- Electrics shelf of a mobile robot, loaded on the bench and slid in from the side. About 10 kg of units.
- Datum: centreline x = 0, robot's front face y = 0.
- Rests on two side rails, x = ±317.5 to ±357.5, with M6 rivet nuts, threaded from 6 to 13 mm down, at x = ±337.5, y = 240, 400 and 560.
- Side covers lie at x = ±358. Frame posts leave y = 183–917 open.
- Units with 2 mm ears, on M4 × 6 screws (centre; pattern): (−150, 300), 264 × 136; (170, 290), 204 × 116; (−195, 445), 174 × 76; (20, 440), 94 × 46.
- Switchgear rail, 1 mm thick, on M4 × 6 screws at (±245, 545).
- Circuit board on M3 pillars with 6 mm studs: (190, 435), 150 × 90.
- No access from below once it is in.
- 60 a year, dry indoor air.

With no access from below, every unit must screw into the shelf itself. Sheet of 4 mm S235 suits the given screws: M4 × 6 through a 2 mm ear leaves exactly 4 mm of thread. The sheet is laser cut, bent, tapped and zinc plated.

The shelf spans 635 mm between the rails. Flat, its section has a second moment of about 2,100 mm⁴, and 10 kg would make it sag by 0.7 mm, more when jolted. Both long edges are therefore bent up into 25 mm lips that run along the span. They raise the value to about 32,000 mm⁴, and leave only screw ends below the sheet: the pillars' studs stand out 2 mm, the switchgear rail's screws 1 mm. These would catch on the rails, so the shelf is held 8 mm above them as it goes in, and set down in place.

It is 700 mm wide, so it reaches over both rails and stays 8 mm inside the covers. From y = 200 to 600 it holds all the units and passes between the posts. The six holes for the M6 screws are 8 mm, which gives room for the tolerance of the welded rails. A cap head is only 10 mm wide, and with the screw 1 mm off centre it has no hold on one side of the hole. Each screw therefore has a washer 18 mm wide and 1.6 mm thick, which still bears on more than 3 mm of sheet on that side. The screw is an M6 × 20, which reaches 14.4 mm down, through the whole thread of the nut.

The part in build123d (millimetres):

```python
"""Shelf."""

from build123d import *

NUT_HEAD = {5: 1, 6: 0}  # M5 has a flat head, which stands the covers off the frame; M6 is countersunk


def grid_points(across, along):
    return [(i * across / 2, k * along / 2) for i in (-1, 1) for k in (-1, 1)]


WIDTH = 720
SKIN = 1.5
RAIL = 40
FRAME_X = WIDTH / 2 - SKIN - NUT_HEAD[5]
RAIL_X = FRAME_X - RAIL / 2
SHELF, SHELF_Y, SHELF_T, SHELF_LIP, SHELF_SCREW_Y = (700, 400), 400, 4, 25, (240, 400, 560)
SHELF_HOLE = 8  # for M6 with an 18 mm washer, in bent sheet
DIN_Y = 545
DIN_SCREW_X = (-245, 245)
RELAY_BOARD_AT = (190, 435)
RELAY_SCREWS = (150, 90)
EAR = 14
SHELF_UNITS = {"Arm controller": ((250, 150, 85), (-150, 300)), "Computer": ((190, 130, 60), (170, 290)),
               "Converter": ((160, 90, 40), (-195, 445)), "Radio": ((80, 60, 28), (20, 440))}


def shifted(points, by):
    return [(x + by[0], y + by[1]) for x, y in points]


def ear_points(size, place=(0, 0)):
    return shifted(grid_points(size[0] + EAR, size[1] - EAR), place)


SHELF_TAPS = [(4, [p for size, place in SHELF_UNITS.values() for p in ear_points(size, place)] + [(x, DIN_Y) for x in DIN_SCREW_X]), (3, shifted(grid_points(*RELAY_SCREWS), RELAY_BOARD_AT))]


def strip_section(outer, inner, bends, thickness, radius):
    """The section of a bent strip, from the corners of its two faces; bends tells for each corner whether outer is its outside."""
    with BuildSketch() as section:
        Polygon(*outer, *inner[::-1], align=None)
        for a, b, outside in zip(outer[1:], inner[1:], bends):
            for point, r in ((a, radius + thickness * outside), (b, radius + thickness * (not outside))):
                fillet(section.vertices().sort_by_distance((*point, 0))[0], r)
    return section.sketch


SHELF_BOLTS = [(side * RAIL_X, y) for side in (-1, 1) for y in SHELF_SCREW_Y]

a, b, t = SHELF_Y - SHELF[1] / 2, SHELF_Y + SHELF[1] / 2, SHELF_T
with BuildPart() as shelf:
    extrude(Plane.YZ * strip_section([(a, SHELF_LIP), (a, 0), (b, 0), (b, SHELF_LIP)], [(a + t, SHELF_LIP), (a + t, t), (b - t, t), (b - t, SHELF_LIP)], [True, True], t, t), SHELF[0] / 2, both=True)
    for d, points in [*SHELF_TAPS, (SHELF_HOLE, SHELF_BOLTS)]:
        with Locations(*points):
            Hole(d / 2)

result = shelf.part
```
